Holds the servo motor that rolls a robot's forearm by a toothed belt. Datum: the motor's axis where it meets the mounting face; distances count back from that face, mm.

- Mounting face: M4 threads ±9 along the belt's direction and ±45 across it.
- Motor: 60 square, 1.3 kg, pilot 50 × 2.5, four 4.5 holes on a 70 circle. The shaft points at the face and stands 30 out of the flange; the mass centre is some 58 behind the flange.
- Its pulley, 42 across, fills the space from 7 to 25. The belt leaves sideways, its middle at 13.
- The belt is tensioned by moving the motor ±2 along the belt.
- Belt pull 200 N; shocks of 5 g.
- Room: ±55 across the belt, 39 on the side away from it, corners of 27 radius.
- 1,500 a year.

The pulley sits between motor and mounting face, so the bracket must bridge it and leave the belt's side open. A hat section does this: a plate for the motor, two walls and two outward feet, folded from 2 mm S355MC and zinc plated.

It is 32 mm deep, so the 30 mm shaft stops 2 mm short of the face. The walls stand 66 mm apart inside, clear of the pulley, and lie in the direction of the belt's pull, where sheet is stiff.

The feet have slots that allow ±2 mm, so sliding the whole bracket tensions the belt. They narrow to 38 mm, which keeps them clear of the room's rounded corners.

A 5 g shock across the belt gives 64 N × 90 mm, or 84 N in each wall. The foot is weakest between its slots: 84 × 11 / (21 × 2² / 6) = 66 N/mm², well inside the 355 that S355MC bears.

A shock along the belt is harder on the feet, as the belt's pull adds to it: 64 × 90 + 200 × 13 = 8360 N mm, or 4180 on each foot. The foot tips on its end, 28 and 10 mm from its two screws, so the farther one holds 4180 × 28 / (28² + 10²) = 132 N. Half the foot's section bears that: 132 × 11 / (10.5 × 2² / 6) = 207 N/mm². DC01 is only sure to bear 140, so feet of it would be loaded half as much again as they should be, and might bend. That is why the sheet is S355MC: it bears 355 at the same 2 mm, and takes the bends' inner radius of 2 mm.

The model, in OpenSCAD:

```openscad
/* Roll motor bracket, of S355MC sheet, as DC01 is too weak for its feet. Its slotted feet tension the roll belt.
The origin is on the motor's axis at its flange; z runs toward the mounting face, which is at 32, and x along the belt */

$fn = 96;
eps = 0.01;

CLEARANCE = 4.5;  // M4

J4_PILOT = 50;
J4_CIRCLE = 70;
HAT_DEPTH = 32;
HAT_T = 2;
HAT_HALF = 33;
HAT_W = 62;
HAT_FOOT = [52, 38];

wall = HAT_HALF + HAT_T / 2;
foot = HAT_DEPTH - HAT_T / 2;
reach = HAT_FOOT[0];
foot_w = HAT_FOOT[1];

function arc(centre, r, from, to, steps = $fn / 4) =
    [for (k = [0:steps]) let (a = from + (to - from) * k / steps) centre + r * [cos(a), sin(a)]];

// The section of the sheet with its right-angled bends; the inner radius is its thickness.
module folded(t) {
    low = [wall - 1.5 * t, 2 * t];
    high = [wall + 1.5 * t, foot - 1.5 * t];
    half = concat(
        arc(low, 2 * t, -90, 0),
        arc(high, t, 180, 90),
        [[reach, foot - t / 2], [reach, foot + t / 2]],
        arc(high, 2 * t, 90, 180),
        arc(low, t, 0, -90)
    );
    polygon(concat(half, [for (k = [len(half) - 1:-1:0]) [-half[k][0], half[k][1]]]));
}

module side() {
    polygon([
        [-HAT_W / 2, -eps], [HAT_W / 2, -eps], [HAT_W / 2, 10], [foot_w / 2, 22],
        [foot_w / 2, HAT_DEPTH + eps], [-foot_w / 2, HAT_DEPTH + eps], [-foot_w / 2, 22], [-HAT_W / 2, 10]
    ]);
}

module slot(length, d) {
    hull()
        for (x = [-length / 2, length / 2])
            translate([x, 0]) circle(d = d);
}

difference() {
    intersection() {
        rotate([90, 0, 90])
            linear_extrude(2 * HAT_W, center = true) folded(HAT_T);
        rotate([90, 0, 0])
            linear_extrude(2 * reach + 2, center = true) side();
    }

    translate([0, 0, -eps])
        linear_extrude(HAT_T + 2 * eps) {
            circle(d = J4_PILOT + 0.3);
            for (a = [45:90:315])
                rotate(a) translate([J4_CIRCLE / 2, 0]) circle(d = CLEARANCE);
        }

    translate([0, 0, HAT_DEPTH - HAT_T - eps])
        linear_extrude(HAT_T + 2 * eps)
            for (x = [-9, 9], y = [-45, 45])
                translate([x, y]) slot(4, CLEARANCE);
}
```
